An ultrasonic sensor on the robot's chest looks forward under the tray holder, and the holder's crossbeam sends false echoes back. Design something that hides the beam from it.

Datum: the centre of the beam's underside.

- The beam is 130 mm wide from front to back. Its front flange hangs 29.5 mm down, and a load cell hangs 24 mm down between the flanges.
- Four M3 standoffs, 30 mm long, point down from the beam, 200 mm apart across the robot and 90 mm apart front to back.
- The pan's floor is 7.5 mm above the datum.
- The sensor sits 300 mm below the datum and 191 mm behind it.

Soup may drip in and must run out again. There is no load beyond knocks from knees, and people can touch the edges. 200 a year.

Sound bounces like light off a smooth plate, so I need flat faces turned the right way, not a box with corners. One sheet of 2 mm aluminium, laser-cut and folded once, is enough.

The flat part runs under the whole 130 mm of the beam, on the four standoffs, and sends sound on forward and down. At its rear edge the sheet turns up at 60 degrees and ends 1.6 mm below the pan. Sound rising from the sensor leaves this slope almost level and meets the chest some 300 mm above the sensor. This is geometry only; it still has to be tried.

The shield is 260 mm long, which covers about 20 degrees to each side of the sensor. Both ends are open, but if the flat part lay level, some 2 mm of soup, about 70 ml, could stand on it, with a gap of only 0.5 mm under the front flange. So it is mounted with a fall: a 2 mm spacer on each of the two front standoffs, with M3 x 8 screws there, gives 1 in 45 and opens the gap to 2.9 mm. Most of the soup runs out there, but the edge can still hold it back 2 mm deep, in a wedge that reaches 90 mm to the rear. That is about 23 ml, which a cloth held to the edge soaks up. The fall lifts the rear edge by 0.9 mm, from 2.5 to 1.6 mm below the pan. It also turns the slope by 1.3 degrees, so that the sound meets the chest some 5 mm higher. Four 3.4 mm holes take the screws. The folded piece is tumbled to take the sharpness off its edges. Tumbling would leave square corners pointed enough to hurt a knee, so all four are cut with a radius of 5 mm.

The part in build123d (millimetres):

```python
"""Sonar shield. Flat below and sloped behind, so that it throws the sound aside; open at its front and ends, for spills.

The origin is the middle of the pan's rim, and forward is -y. The centre of the underside of the beam, here called the carrier, lies at (0, 23.5, -72.5)."""

import math
from build123d import *

SIDES = (1, -1)
CLEAR = {3: 3.4, 4: 4.5, 5: 5.5, 6: 6.6, 8: 9}  # ISO 273 clearance holes
PAN_DEEP = 65
PAN_Y = -424.5
PAN_SCREW_Y = -401
CARRIER_T = 2.5
CARRIER_W = 130
CARRIER_GAP = 5
CARRIER_TOP = -PAN_DEEP - CARRIER_GAP
SHIELD_L, SHIELD_T, SHIELD_LIFT, SHIELD_SLOPE, SHIELD_GAP, SHIELD_SCREWS = 260, 2, 30, 60, 3, (200, 90)  # it hides the carrier's corners from the body's sonar
SHIELD_CORNER_R = 5  # knees may knock against the corners


def bent_line(points, radii, shift=0):
    """A line with rounded corners, moved to its right by shift."""
    points = [Vector(p) for p in points]
    normals = [(b - a).normalized().rotate(Axis.Z, -90) for a, b in zip(points, points[1:])]
    moves = [normals[0], *((a + b) / (1 + a.dot(b)) for a, b in zip(normals, normals[1:])), normals[-1]]
    radii = [r + shift * math.copysign(1, a.cross(b).Z) for r, a, b in zip(radii, normals, normals[1:])]
    with BuildLine() as line:
        FilletPolyline(*(p + m * shift for p, m in zip(points, moves)), radius=radii)
    return line.wire()


def ends(line):
    return sorted((line @ 0, line @ 1), key=lambda p: p.X)


def between_lines(a, b):
    with BuildSketch() as band:
        with BuildLine():
            add([a, b])
            for p, q in zip(ends(a), ends(b)):
                Line(p, q)
        make_face()
    return band.sketch


def folded(t, *points):
    """The section of sheet of thickness t folded along a centre line, with an inside radius of t."""
    return between_lines(*(bent_line(points, [1.5 * t] * len(points), s * t / 2) for s in SIDES))


def grid(dx, dy, x=0, y=0):
    return [(x + a * dx / 2, y + b * dy / 2) for a in SIDES for b in SIDES]


SHIELD_HOLES, SHIELD_Z = grid(*SHIELD_SCREWS, y=PAN_SCREW_Y - PAN_Y), CARRIER_TOP - CARRIER_T - SHIELD_LIFT - SHIELD_T

y, low, top = PAN_SCREW_Y - PAN_Y, SHIELD_Z + SHIELD_T / 2, -PAN_DEEP - SHIELD_GAP
run = (top - low) / math.tan(math.radians(SHIELD_SLOPE))
with BuildPart() as shield:
    with BuildSketch(Plane.YZ):
        add(folded(SHIELD_T, (y - CARRIER_W / 2, low), (y + CARRIER_W / 2, low), (y + CARRIER_W / 2 + run, top)))
    extrude(amount=SHIELD_L / 2, both=True)
    fillet([e for e in shield.edges().filter_by(GeomType.LINE) if e.length < SHIELD_T + 1], SHIELD_CORNER_R)
    with Locations(*SHIELD_HOLES):  # drawn level; 2 mm spacers on the two front standoffs give it its fall
        Hole(CLEAR[3] / 2, 2 * PAN_DEEP)

result = shield.part
```
